Two of these per gripper take hot sprues from a mould, so 10,000 a year. Datum: the pivot axis, jaw closed, tips forward.

- **Pivot:** 6 mm pin in two bushes, 8 mm outside and 8 mm long, each with a 12 mm flange 1 mm thick. The plates' inner faces are 19.6 mm apart and their nose ends 6 mm ahead of the pivot.
- **Other jaw:** meets this one on a plane 6.75 mm inward. Its pivot is 13.5 mm away.
- **Drive:** 4 mm link pin, 28.5 mm from the pivot, 35.5° outward from straight back, in a bush 5.5 mm outside and 10 mm long. Links run above and below it, 10.8 mm apart.
- **Swing:** 18°.

It grips sprues up to 6 mm thick, up to 40 mm ahead of the pivot and 10 mm off centre either way.

The links push with up to 456 N, or 12 N m, every 10 seconds. The tip may take a 200 N blow, 40 mm out, in any direction.

Millions of load cycles and hard knocks call for tough steel with its grain along the arm. I choose 42CrMo4, drop forged, hardened and nickel plated. The paddle's rim and rib get 4° of draft. Flat, the arm's top and bottom would stick in the dies, so they get the same 4°: outside the 7.2 mm height they rise 0.2 to 0.3 mm to a ridge, where the dies part. The ends of the boss and knuckle are forged longer, with the same draft, and milled flat to size.

The paddle is 34 × 26.5 mm, starts 10 mm ahead of the pivot and has a rib on its back. Pyramid teeth, 0.8 mm high at 2 mm pitch, bite into the plastic. A round groove across the paddle, 20 mm out, seats a runner.

The web behind the paddle is 7.2 mm high at its edges and about 7.7 mm deep. A 200 N blow across it, 30 mm away, gives 90 MPa. The tail widens from 6 to 8.5 mm toward the pivot, where bending grows.

The boss is 17.45 mm high, which leaves 0.15 mm of float between the flanges and plates. The knuckle is 10.6 mm high, 0.1 mm clear of each link. Top and bottom match, so the same jaw turned over serves the other side.

The part in build123d (millimetres):

```python
"""Jaw."""

import math
from build123d import *

LEAD = 0.3  # lead-in chamfer of holes and shaft ends
NECK_H = 19.6
PIVOT_PITCH = 13.5
FLANGE_T = 1
PIVOT_BUSH_D = 8
JAW_FLOAT = 0.15
JAW_OPEN = 18
FORGE_DRAFT = 4  # of the paddle's rim, the rib, and the arm's top and bottom
ROOF_SINK = 0.01  # the arm's drafted roofs are sunk by so much, to join it cleanly
PADDLE_FROM, PADDLE_L, PADDLE_W, PADDLE_T = 10, 34, 26.5, 4.8
PADDLE_CORNER, PADDLE_EDGE = 4, 1.2
TOOTH_PITCH, TOOTH_H = 2, 0.8  # pyramids between crossed 90 degree grooves
GROOVE_AT, GROOVE_D, GROOVE_DEPTH = 20, 3 / 16 * IN, 1.2  # seat for a round runner, as wide as the ball mill
RIB_L, RIB_W, RIB_H, RIB_CORNER, RIB_EDGE = 31.5, 12, 1.2, 2, 0.8
ARM_H, ARM_EDGE, HUB_R = 7.2, 0.6, 6.2
WEB_SLANT, TAIL_SLANT, ARM_BLEND, VALLEY_AT = 19, 29.5, 30, 5.8  # the arm's outer faces, the radius between them, and how far from the pivot they meet
WEB_INNER, TAIL_W, TAIL_ROOT_W, HUB_BLEND = 5, 6, 8.5, 6  # the arm's inner faces; the tail widens toward the boss
BOSS_D, BOSS_H = 11, NECK_H - 2 * FLANGE_T - JAW_FLOAT
TAIL_L, TAIL_ANGLE = 28.5, 35.5
KNUCKLE_D, KNUCKLE_H = 8.5, 10.6
BOSS_ROOT, ARM_ROOT = 1, 0.8  # blends round the boss and at both ends of the arm
LINK_BUSH_D = 5.5


def polar(length, angle):
    return Vector(length * math.cos(math.radians(angle)), length * math.sin(math.radians(angle)))


TOOTH_Y = PIVOT_PITCH / 2  # the teeth meet on the centre line
FACE_Y = TOOTH_Y - TOOTH_H
BACK_Y = FACE_Y - PADDLE_T
PADDLE_X = -PADDLE_FROM - PADDLE_L / 2
PADDLE_BACK = Location((0, BACK_Y, 0), (-90, 0, 0))
TOOTH_COLUMNS, TOOTH_ROWS = int(PADDLE_L / TOOTH_PITCH), int(PADDLE_W / TOOTH_PITCH)
TAIL_END = polar(TAIL_L, -TAIL_ANGLE)


def rims(part, *diameters):
    """The round edges of these diameters."""
    return part.edges().filter_by(GeomType.CIRCLE).filter_by(lambda e: any(abs(2 * e.radius - d) < 1e-4 for d in diameters))


def draft_roof(height, *corners):
    """Low roofs on the arm's top and bottom, inside its rounded edges; the dies part along their ridges and pull along Y."""
    with BuildSketch(Plane.XY.offset(height / 2 - ROOF_SINK)) as foot:
        Polygon(*[(corner.X, corner.Y) for corner in corners], align=None)
        offset(amount=-ARM_EDGE)
    with BuildPart() as roof:
        for way, mode in ((1, Mode.ADD), (-1, Mode.INTERSECT)):  # what both leaning prisms share has a slope on either side
            extrude(foot.sketch, HUB_R, dir=(0, way, math.tan(math.radians(FORGE_DRAFT))), mode=mode)
        mirror(about=Plane.XY)
    return roof.part


def jaw_arm(height):
    """The lever from the paddle past the pivot to the knuckle, and the roofs that give it draft."""
    valley = polar(VALLEY_AT, -90 - JAW_OPEN)
    web_end = valley + polar((BACK_Y - valley.Y) / math.sin(math.radians(WEB_SLANT)), 180 - WEB_SLANT)
    tail_end = valley + polar(TAIL_L, -TAIL_SLANT)
    across = polar(TAIL_W, 90 - TAIL_SLANT)
    inside = valley.dot(across) / TAIL_W + TAIL_ROOT_W  # from the pivot to the root of the tail's inner face
    hub_start = polar(HUB_R, math.degrees(math.asin(inside / HUB_R)) - TAIL_SLANT)
    hub_end = polar(HUB_R, 180 - math.degrees(math.asin(WEB_INNER / HUB_R)))
    with BuildPart() as arm:
        with BuildSketch() as outline:
            with BuildLine():
                Polyline(hub_end, (web_end.X, WEB_INNER), web_end, valley, tail_end, tail_end + across, hub_start)
                RadiusArc(hub_start, hub_end, -HUB_R)
            make_face()
            for corner, radius in ((valley, ARM_BLEND), (hub_start, HUB_BLEND), (hub_end, HUB_BLEND)):
                fillet(outline.vertices().sort_by_distance(corner)[0], radius)
        extrude(amount=height / 2, both=True)
        fillet(arm.edges().filter_by(Plane.XY), ARM_EDGE)
    web_roof = draft_roof(height, hub_end, Vector(web_end.X, WEB_INNER), web_end, valley)
    tail_roof = draft_roof(height, hub_start, valley, tail_end, tail_end + across)
    return arm.part, [web_roof, tail_roof]


def jaw_paddle(thickness):
    """The plain paddle with its rib; its back lies on z = 0 and its tip points to -X."""
    with BuildPart() as rib:
        with BuildSketch(Plane.XY.offset(PADDLE_EDGE)), Locations((-PADDLE_FROM - RIB_L / 2 - LEAD, 0)):
            RectangleRounded(RIB_L, RIB_W, RIB_CORNER)
        extrude(amount=-RIB_H - PADDLE_EDGE, taper=FORGE_DRAFT)
        fillet(rib.edges().group_by(Axis.Z)[0], RIB_EDGE)
    with BuildPart() as paddle:
        with BuildSketch(), Locations((PADDLE_X, 0)):
            RectangleRounded(PADDLE_L, PADDLE_W, PADDLE_CORNER)
        extrude(amount=thickness, taper=FORGE_DRAFT)
        fillet(paddle.edges().group_by(Axis.Z)[0], PADDLE_EDGE)
        add(rib.part)
    return paddle.part


def jaw_blank():
    """Arm, boss, knuckle and paddle with the blends between them; no holes and no teeth yet."""
    (arm, roofs), paddle = jaw_arm(ARM_H), jaw_paddle(PADDLE_T + TOOTH_H)
    with BuildPart() as blank:
        add(arm)
        Cylinder(BOSS_D / 2, BOSS_H)
        fillet(blank.edges(Select.NEW), BOSS_ROOT)
        with Locations(TAIL_END):
            Cylinder(KNUCKLE_D / 2, KNUCKLE_H)
        fillet(blank.edges(Select.NEW), ARM_ROOT)
        with Locations(PADDLE_BACK):
            add(paddle)
        fillet(blank.edges(Select.NEW), ARM_ROOT)
        add(roofs)  # after the blends, which run on the flat arm
    return blank.part


blank = jaw_blank()
with BuildPart() as jaw:
    add(blank)
    Hole(PIVOT_BUSH_D / 2, BOSS_H)
    with Locations(TAIL_END):
        Hole(LINK_BUSH_D / 2, BOSS_H)
    chamfer(rims(jaw, PIVOT_BUSH_D), FLANGE_T)  # clears the bend of the bush's flange
    chamfer(rims(jaw, KNUCKLE_D, LINK_BUSH_D).filter_by(lambda e: abs(e.center().Z) > KNUCKLE_H / 2 - LEAD), LEAD)
    with BuildSketch(), Locations((PADDLE_X, FACE_Y + TOOTH_PITCH / 2)):  # grooves across the paddle
        with GridLocations(TOOTH_PITCH, 0, TOOTH_COLUMNS + 1, 1):
            RegularPolygon(TOOTH_PITCH / 2, 4)
    extrude(amount=PADDLE_W, both=True, mode=Mode.SUBTRACT)
    with BuildSketch(Plane.YZ.offset(PADDLE_X)), Locations((FACE_Y + TOOTH_PITCH / 2, 0)):  # grooves along it
        with GridLocations(0, TOOTH_PITCH, 1, TOOTH_ROWS + 1):
            RegularPolygon(TOOTH_PITCH / 2, 4)
    extrude(amount=PADDLE_L / 2, both=True, mode=Mode.SUBTRACT)
    with Locations((-GROOVE_AT, FACE_Y - GROOVE_DEPTH + GROOVE_D / 2)):
        Cylinder(GROOVE_D / 2, 2 * PADDLE_W, mode=Mode.SUBTRACT)

result = jaw.part
```
